The stator core of a six-pole servo motor is a stack 100 mm long, and this is its sheet. Dimensions are from the shaft's axis, angles from horizontal.

- Housing: an 85 mm aluminium bore, into which the stack is shrunk.
- Rotor: 47 mm in diameter, 6000 rpm, so 300 Hz in the iron.
- Winding: nine coils, each spanning three slot pitches, one coil side to a slot. A side has 36 wires of 0.9 mm, drawn in through the slot's mouth, with 0.25 mm film round it.
- A 4 mm dowel stands in from the housing to radius 40 at 270°, and takes up to 12 N m.
- Two leads of 1.2 mm run along the outside of the stack at 330°.

The sheets are welded together along the outside. We need 600,000 a year.

At 600,000 a year, a progressive die is the only sensible tool. The sheet is 0.5 mm M400-50A; 200 of them make 100 mm.

The outside is 85.1 mm, which gives 0.1 mm of shrink fit. The 48 mm bore leaves 0.5 mm round the rotor. Nine coils with one side to a slot need 18 slots.

The teeth are parallel, 4.2 mm wide, so their flux density is even along their length. At the bore the pitch is 8.4 mm, so a tooth carries twice the density of the air gap. The slots widen outward to a round bottom at radius 36.5, which leaves 6 mm of yoke. A 2.2 mm mouth lets the 0.9 mm wires in.

Two notches, 4.1 mm wide, reach in to radius 39.4 for the dowel and the leads. Six small round ones take the weld seams. All lie behind teeth, where the yoke is deepest.

The part in CadQuery (millimetres):

```python
"""Stator lamination."""

import math
import cadquery as cq

STATOR_SEAT_D = 85
LAMINATION_T = 0.5
STATOR_D, STATOR_BORE = STATOR_SEAT_D + 0.1, 48
SLOTS = 18
TOOTH_W = 4.2
SLOT_MOUTH = 2.2
SLOT_TOP, SLOT_BOTTOM = 25, 36.5
SLOT_PITCH = 360 / SLOTS
WELD_NOTCH_D, WELD_NOTCHES = 3, 6
NOTCH_W, NOTCH_FLOOR, KEY_NOTCH_ANGLE, LEAD_NOTCH_ANGLE = 4.1, 39.4, 270, 330  # each behind a tooth: for the housing's dowel, and for the two leads


def tan(degrees):
    return math.tan(math.radians(degrees))


def polar(r, degrees):
    return r * math.cos(math.radians(degrees)), r * math.sin(math.radians(degrees))


def slot_half_width(r, inset=0.0):
    """Half the width of a slot between parallel teeth, r from the axis and inset from their flanks."""
    return r * tan(SLOT_PITCH / 2) - (TOOTH_W / 2 + inset) / math.cos(math.radians(SLOT_PITCH / 2))


SLOT_CENTRE = (SLOT_BOTTOM + TOOTH_W / 2) / (1 + math.sin(math.radians(SLOT_PITCH / 2)))
SLOT_R = SLOT_BOTTOM - SLOT_CENTRE


def slot_shape(top, inset=0.0):
    """A pear-shaped slot with a round bottom."""
    x, y = polar(SLOT_R - inset, 90 + SLOT_PITCH / 2)
    return (
        cq.Workplane("XY")
        .moveTo(SLOT_CENTRE + x, y)
        .lineTo(top, slot_half_width(top, inset))
        .lineTo(top, -slot_half_width(top, inset))
        .lineTo(SLOT_CENTRE + x, -y)
        .threePointArc((SLOT_BOTTOM - inset, 0), (SLOT_CENTRE + x, y))
        .close()
        .extrude(LAMINATION_T)
    )


slot = slot_shape(SLOT_TOP).val()
slots = (
    cq.Workplane("XY")
    .polarArray(0, 0, 360, SLOTS)
    .eachpoint(lambda loc: slot.moved(loc), useLocalCoordinates=True)
)

notch = (
    cq.Sketch()
    .rect(STATOR_D - 2 * NOTCH_FLOOR, NOTCH_W)
    .vertices()
    .fillet(0.5)
    .reset()
)

lamination = (
    cq.Workplane("XY")
    .circle(STATOR_D / 2)
    .circle(STATOR_BORE / 2)
    .extrude(LAMINATION_T)
    .cut(slots)
    .polarArray(STATOR_BORE / 2, 0, 360, SLOTS)
    .rect(4, SLOT_MOUTH)
    .cutBlind(LAMINATION_T)
    .polarArray(STATOR_D / 2, SLOT_PITCH / 2, 360, WELD_NOTCHES)
    .circle(WELD_NOTCH_D / 2)
    .cutBlind(LAMINATION_T)
    .polarArray(STATOR_D / 2, KEY_NOTCH_ANGLE, LEAD_NOTCH_ANGLE - KEY_NOTCH_ANGLE, 2)
    .placeSketch(notch)
    .cutBlind(LAMINATION_T)
)

result = lamination
```
